- Holds the right ends of 40 cells in a bicycle battery. 20,000 a year.
- Datum: axis of the first bottom cell; u along, v up, x from the pack's mid-plane.
- Cells: 21.2 × 70.5 mm, four rows of ten, pitch 23, rows 19.92 apart, every second row shifted 11.5. Ends at x 35.25.
- Plates 0.2 mm thick lie on the cell ends; a glued sheet covers them, its inner face at x 36.45. Their solder tags, 5 mm wide, rise to v 76.8 at u 23, 69, 115, 161 and 207.
- Left holder meets it at x 0; 2.9 mm screws at (-4.1, 19.9), (103.5, -10.5), (222.6, 39.8).
- Tray seats, x 30.25, 3.5 mm screws: (-17, -4), (235.5, 15.9).
- Circuit board seats, x 29, 2.9 mm screws: (69, 75.5), (138, 73.5).
- Foam pads press down at (34.5, 85.5) and (195.5, 85.5). In a shock, the cover's ribs stop the holder 9.5 mm either side of each, at v 86.
- Leads cross at u 19 and 211, v 79.5, and need tying with 2.5 mm ties.
- Shock: 75 N in any direction.

One piece has to locate cells, board, leads and tray, so it is injection moulded, in flame-retardant PC-ABS because it touches the cells.

The pockets are 10 mm deep with a 21.35 mm bore that widens toward the mouth for draft and easy loading. That leaves walls of 1.4 to 1.65 mm between cells. Small cored holes remove the lumps where three pockets meet.

Discs of 9 mm diameter stand 1.2 mm proud between the cells. They overlap each can's rim by 1.8 mm, which stops the cell endways, and they carry the sheet clear of the plates.

Three hollow ties reach the mid-plane. Each has a 2.5 mm floor for the screw's head, in a 6.6 mm well. Feet, board bosses and two stools grow from the same frame. Two half bridges end 0.3 mm short of the mid-plane, each with three 3.5 mm eyes for cable ties.

The part in CadQuery (millimetres):

```python
"""Right holder."""

import math
import cadquery as cq

FINE_DRAFT = 0.6
PILOT = 2.3
CLEAR = 3.2
CELL_D = 21.2
CELL_L = 70.5
SERIES, PARALLEL, PITCH = 10, 4, 23
ROW = PITCH * math.sin(math.radians(60))
BLOCK_Y, BLOCK_Z = 86.5, 29  # the first cell's axis from the battery's own origin, as are CROWNS, CELL_TOP, BOARD_SEATS and all _Y, _YS and _Z; the solid is drawn from the brief's datum, with u as Y and v as Z
POCKET_D, HOLDER_R, HOLDER_T, LIP_D, LIP_T = 21.35, 12.3, 10, 9, 1.2
CELLS = [(PITCH * (c + r % 2 / 2), ROW * r) for c in range(SERIES) for r in range(PARALLEL)]
WEBS = CELLS[:PARALLEL] + CELLS[: -PARALLEL - 1 : -1]
GAPS = [(PITCH * (k + 1) / 2, ROW * (r + (1 + (k + r) % 2) / 3)) for r in range(PARALLEL - 1) for k in range(2 * SERIES - 2)]
LIPS = [(PITCH * (c + r % 2 / 2 - 0.5), ROW * (r - 1 / 3)) for c in range(SERIES + 1) for r in range(PARALLEL)]
TIES = [(PITCH / 2 - 15.6, ROW), (4.5 * PITCH, -10.5), (9 * PITCH + 15.6, 2 * ROW)]
TIE_D = 9.2
TIE_BORE = 6.6
TIE_FLOOR = 2.5
TOP_ROW = (PARALLEL - 1) * ROW
CELL_TOP = BLOCK_Z + TOP_ROW + CELL_D / 2
CROWNS = [BLOCK_Y + PITCH * (c + 0.5) for c in range(SERIES)]  # y of the top cells
FOOT = (10, 8)
FOOT_OUT = 17
FOOT_CLEAR = 3.8
FOOT_X = (CELL_L - HOLDER_T) / 2
FEET = [(-FOOT_OUT, 0), ((SERIES - 0.5) * PITCH + FOOT_OUT, ROW)]
STOOL_YS, STOOL_Z, STOOL_L, STOOL_T, STOOL_LEGS = (CROWNS[1], CROWNS[-2]), 114.5, 22, 2.4, 12
BRIDGE, BRIDGE_YS, BRIDGE_Z, BRIDGE_GAP = (8, 2.4), (CROWNS[0] + 7.5, CROWNS[-1] - 7.5), 108.5, 0.6  # the leads are tied to them
BRIDGE_EYE, BRIDGE_EYES = 3.5, (7, 15, 23)  # each takes two 2.5 mm cable ties
BMS_Y = CROWNS[4]
BMS_Z = 104.5
BMS_HOLES = [(s * 29, t * 1.5 * PITCH) for s in (1, -1) for t in (1, -1)]
BMS_PILOT, BOSS_W, BOSS_BACK = 8.5, 6, 2.5  # the bosses stand back from the plates' solder tags
SPREADER_T = 1.5
THERMAL_T = 0.5
BOARD_SEATS = [(x, BMS_Y + y, BMS_Z - under) for (x, y), under in zip(BMS_HOLES, (SPREADER_T + THERMAL_T, 0))]

well_floor = TIE_FLOOR
hole = CLEAR

face = CELL_L / 2
mouth = face - HOLDER_T
bridges = [(y - BLOCK_Y, BRIDGE_Z - BLOCK_Z) for y in BRIDGE_YS]
stools = [(y - BLOCK_Y, STOOL_Z - BLOCK_Z) for y in STOOL_YS]


def across(x):
    """The plane across the cells at x."""
    return cq.Workplane("YZ", origin=(x, 0, 0))


def copies(x, spots, solid):
    """The solid, pointing along the cells, at each spot."""
    return across(x).pushPoints(spots).eachpoint(lambda loc: solid.moved(loc), True)


def cones(x, spots, radius1, radius2, height):
    return copies(x, spots, cq.Solid.makeCone(radius1, radius2, height))


def hanging(spots, width, height, length=HOLDER_T):
    """Drafted bars from the face inwards, with their tops at the spots."""
    centres = [(u, v - height / 2) for u, v in spots]
    return across(face).pushPoints(centres).rect(width, height).extrude(-length, taper=FINE_DRAFT)


def holder_outline(thickness):
    plate = across(face).polyline(WEBS).close().extrude(thickness)
    for spots, radius in ((CELLS, HOLDER_R), (TIES, TIE_D / 2)):
        plate = plate.union(copies(face, spots, cq.Solid.makeCylinder(radius, thickness)))
    return plate


frame = across(face).polyline(WEBS).close().extrude(-HOLDER_T)
for spots, radius in ((CELLS, HOLDER_R), (TIES, TIE_D / 2)):
    frame = frame.union(cones(mouth, spots, radius - 0.17, radius, HOLDER_T))

boss_x = face - BOSS_BACK
boss_tip = BOSS_W / 2 - (boss_x - mouth) * math.tan(math.radians(FINE_DRAFT))
for x, y, z in BOARD_SEATS:
    seat = cq.Workplane("XY", origin=(0, y - BLOCK_Y, z - BLOCK_Z))
    boss = (
        seat.polyline([(mouth, -boss_tip), (boss_x, -BOSS_W / 2), (boss_x, BOSS_W / 2), (mouth, boss_tip)])
        .close()
        .extrude(BMS_Z - 12 - z)
    )
    pilot = (
        cq.Workplane("XY", origin=(x, y - BLOCK_Y, z - BLOCK_Z))
        .circle(PILOT / 2)
        .extrude(-BMS_PILOT)
    )
    frame = frame.union(boss).cut(pilot)

# feet, screwed to the tray
feet = (
    across(face)
    .pushPoints([(u - math.copysign(1, u), v) for u, v in FEET])
    .rect(FOOT[0], FOOT[1] + 0.1)
    .extrude(-HOLDER_T, taper=FINE_DRAFT)
)
frame = frame.union(feet)

# stools under the cover's pads and ribs
legs = [(u + s * STOOL_LEGS / 2, v - 1) for u, v in stools for s in (-1, 1)]
frame = frame.union(hanging(legs, 2, STOOL_Z - CELL_TOP + 0.5))
frame = frame.union(hanging(stools, STOOL_L, STOOL_T))

# piers
frame = frame.union(hanging([(u, v - 1) for u, v in bridges], 2.4, BRIDGE_Z - CELL_TOP + 2))
# half of each tie bridge; the halves meet, so that no tie slips off
frame = frame.union(hanging(bridges, *BRIDGE, length=(CELL_L - BRIDGE_GAP) / 2))
eyes = (
    cq.Workplane("XY", origin=(0, 0, BRIDGE_Z - BLOCK_Z))
    .pushPoints([(x, u) for x in BRIDGE_EYES for u, v in bridges])
    .circle(BRIDGE_EYE / 2)
    .extrude(-BRIDGE[1])
)
frame = frame.cut(eyes)
for u, v in FEET:
    frame = frame.cut(cq.Workplane("XY", origin=(FOOT_X, u, v)).circle(FOOT_CLEAR / 2).extrude(FOOT[1], both=True))

# cell pockets
frame = frame.cut(cones(mouth, CELLS, POCKET_D / 2 + 0.12, POCKET_D / 2, HOLDER_T))
frame = frame.cut(cones(mouth, GAPS, 1.4, 1.25, HOLDER_T - 1.5))

# lips
lips = across(face).pushPoints(LIPS).circle(LIP_D / 2).extrude(LIP_T)
frame = frame.union(holder_outline(LIP_T).intersect(lips))

# ties
frame = (
    frame.union(cones(0, TIES, TIE_D / 2 - 0.55, TIE_D / 2 - 0.17, CELL_L / 2 - HOLDER_T))
    .cut(cones(well_floor, TIES, TIE_BORE / 2 - 0.35, TIE_BORE / 2, CELL_L / 2 + LIP_T - well_floor))
    .cut(cones(0, TIES, hole / 2 + 0.05, hole / 2 - 0.05, well_floor))
)

result = frame
```
